In a bed actuator a steel worm turns this toothed rim at 25:1, and the rim turns a steel hub with 8.7 N m, in grease, at 58 rpm and 10% duty. The worm is single-start and right-handed, with module 2, 12 mm pitch diameter, 16 mm tip diameter, 6.37 mm lead and 20° flanks; its axis crosses 32 mm from the wheel's axis, 6 mm ahead of the hub's rear face, and a 16.4 mm boss round its end begins 17 mm to one side. The hub's flange is 42 mm in diameter and 12 mm wide, with 25 round flutes of 1.5 mm radius, 0.7 mm deep, and a groove of 40.4 mm diameter from 4.5 to 7.5 mm. It must run quietly in both directions; 20,000 are made a year, and the shop's gear cutter makes only plain involute teeth.

Quiet running against steel suggests acetal. The teeth carry 8.7 N m / 25.35 mm = 343 N, and plain involute teeth would meet the worm at a point. These teeth are throated: the tips rise from 28.1 mm radius at mid face to 29 mm, one half of each tip toward each face, and each flank wraps the worm from one face to 2.3 mm past the middle. Two or three teeth then bear along lines, at an estimated 53 MPa. That is about acetal's limit, so a life test must confirm it.

The shop can't cut such teeth, so they are moulded to size. A mould parting flat at mid face couldn't release the throat; its halves mesh like combs instead, and each forms one flank of every tooth.

Moulding straight onto the hub fills its flutes, which pass the torque, and its groove, which holds the rim lengthwise. Backlash is 0.2 mm.

CAD program (CadQuery, mm):

```python
"""Worm wheel."""

import math
import cadquery as cq

DRAFT = 1
CENTRES = 32
MODULE, TEETH, WORM_PITCH_D, FACE, BACKLASH, TIP_CLEARANCE = 2, 25, 12, 12, 0.2, 0.5
WHEEL_D, THROAT_D, THROAT_R, GAP_ROOT_W = 58, 56.2, 5, 1.6  # over the rim and in the throat, the throat's own radius, and the round root of a gap
FLANK_END, SHUT_OFF = 2.3, 3  # a flank wraps the worm from one face to this far past the middle; the mould's halves meet in each gap at this angle
HELIX = math.degrees(math.asin(MODULE / WORM_PITCH_D))
WHEEL_PITCH_R = MODULE * TEETH / math.cos(math.radians(HELIX)) / 2
WORM_LEAD = round(2 * math.pi * WHEEL_PITCH_R / TEETH, 2)
WORM_D, WORM_ROOT = WORM_PITCH_D + 2 * MODULE, WORM_PITCH_D - 2.5 * MODULE
HUB_D, HUB_GROOVE = 42, (40.4, 4.5, 7.5)
FLUTES, FLUTE_R = TEETH, 1.5  # the hub backs the wheel's rim all round, and is driven by it through a flute under each tooth


def lean(length, angle=DRAFT):
    return abs(length) * math.tan(math.radians(angle))


WORM_TIP_W = round(WORM_LEAD / 2 + 0.05 - 2 * lean((WORM_PITCH_D - WORM_ROOT) / 2, 20), 2)


def hub_flutes():
    return (
        cq.Workplane("XY")
        .polarArray(HUB_GROOVE[0] / 2 + FLUTE_R + 0.1, 0, 360, FLUTES)
        .circle(FLUTE_R)
        .extrude(FACE)
    )


def make_wheel_hub():
    """The part of the hub that lies within the wheel."""
    floor, rear, front = HUB_GROOVE
    groove = cq.Workplane("XY", origin=(0, 0, rear)).circle(HUB_D / 2 + 1).circle(floor / 2).extrude(front - rear)
    return cq.Workplane("XY").circle(HUB_D / 2).extrude(FACE).cut(hub_flutes()).cut(groove)


def worm_reach(off, grow=0.0):
    """How near the worm's tips come to the wheel's axis, at off from mid face."""
    return CENTRES - math.sqrt((WORM_D / 2 + grow) ** 2 - off**2)


def wheel_flank(r, off):
    """The point at radius r to which the worm's thread, thicker by the backlash, sweeps out a gap while the wheel rolls past it."""
    def swept(turn):
        depth = CENTRES - r * math.cos(turn)
        half = (WORM_LEAD - WORM_TIP_W + BACKLASH) / 2 + lean(WORM_ROOT / 2, 20) - lean(math.hypot(off, depth), 20)
        advance = WORM_LEAD * math.atan2(off, depth) / math.tau
        return turn + (half + advance - r * math.sin(turn)) * math.tau / (TEETH * WORM_LEAD)

    swing, steps = math.acos(worm_reach(off, TIP_CLEARANCE) / r), 50
    turn = max(swept(swing * k / steps) for k in range(-steps, steps + 1))
    return cq.Vector(r * math.cos(turn), r * math.sin(turn), 0)


def wheel_gap_section(off):
    """The +y half of a tooth gap that looks to +x, with its round root. Toward +z root and flank run out straight, with draft."""
    throat, wrap = min(off, 0), min(off, FLANK_END)
    low, high, shares = worm_reach(throat), WHEEL_D / 2 + 0.5, [k / 7 for k in range(8)]
    flank = cq.Edge.makeSpline(
        [wheel_flank(low + (high - low) * share, wrap) + cq.Vector(0, lean(off - wrap), 0) for share in shares],
        parameters=shares,
    )
    start, end = flank.startPoint(), flank.endPoint()
    heel = cq.Vector(low, wheel_flank(low, throat).y - GAP_ROOT_W, 0)
    corner = cq.Vector(high, heel.y, 0)
    bulge = 4 / 3 * (low - worm_reach(throat, TIP_CLEARANCE) + lean(off - throat, 2))
    root = cq.Edge.makeBezier([heel, heel - cq.Vector(bulge, 0, 0), start - flank.tangentAt(0) * bulge, start])
    outline = cq.Wire.assembleEdges([flank, cq.Edge.makeLine(end, corner), cq.Edge.makeLine(corner, heel), root])
    section = cq.Face.makeFromWires(outline).clean()  # root and flank become one smooth curve
    return section.outerWire().moved(cq.Location((0, 0, FACE / 2 + off)))


def wheel_sector(inner, outer):
    """From the middle of the gap that looks to +x to the crest of the next tooth: one finger of the mould forms what lies here, and leaves to +z."""
    middle = cq.Location((0, 0, FACE / 2))
    gap = middle * cq.Location((0, 0, 0), (1, 0, 0), SHUT_OFF - 90)
    crest = middle * cq.Location((0, 0, 0), (0, 0, 1), 180 / TEETH) * cq.Location((0, 0, 0), (1, 0, 0), 90 - HELIX)
    sector = cq.Workplane("XY", origin=(inner, 0, 0)).box(outer - inner, outer, FACE, centered=(False, True, False))
    for side in (gap, crest):
        sector = sector.intersect(cq.Workplane(cq.Plane(side)).rect(4 * outer, 4 * outer).extrude(2 * outer))
    return sector


def wheel_half_tooth():
    """One flank, under the half of the throat that rises toward z = 0."""
    rim, throat = WHEEL_D / 2, THROAT_D / 2
    horn = rim - lean(FACE / 4)
    wrap = math.sqrt(THROAT_R**2 - (throat + THROAT_R - horn) ** 2)
    mid = math.asin(wrap / THROAT_R) / 2
    body = (
        cq.Workplane("XZ")
        .moveTo(throat, FACE / 2)
        .lineTo(throat - lean(FACE / 2), FACE)
        .lineTo(0, FACE)
        .lineTo(0, 0)
        .lineTo(rim, 0)
        .lineTo(horn, FACE / 2 - wrap)
        .threePointArc(
            (throat + THROAT_R * (1 - math.cos(mid)), FACE / 2 - THROAT_R * math.sin(mid)),
            (throat, FACE / 2),
        )
        .close()
        .revolve(360, (0, 0, 0), (0, 1, 0))
    )
    gap = cq.Solid.makeLoft([wheel_gap_section(k - (FACE + 1) / 2) for k in range(FACE + 2)])
    return body.intersect(wheel_sector(HUB_GROOVE[0] / 2 - 1, WHEEL_D)).cut(cq.Workplane(obj=gap))


def wheel_rim():
    """Right-handed, throated teeth; at mid face a gap looks to -x. The two flanks of a tooth are alike, turned end for end."""
    half = wheel_half_tooth()
    flanks = [half.val(), half.rotate((0, 0, FACE / 2), (1, 0, FACE / 2), 180).val()]
    turns = [cq.Location((0, 0, 0), (0, 0, 1), 180 + k * 360 / TEETH) for k in range(TEETH)]
    first, *others = [flank.moved(turn) for turn in turns for flank in flanks]
    return cq.Workplane(obj=first.fuse(*others).clean())


result = wheel_rim().cut(make_wheel_hub())
```
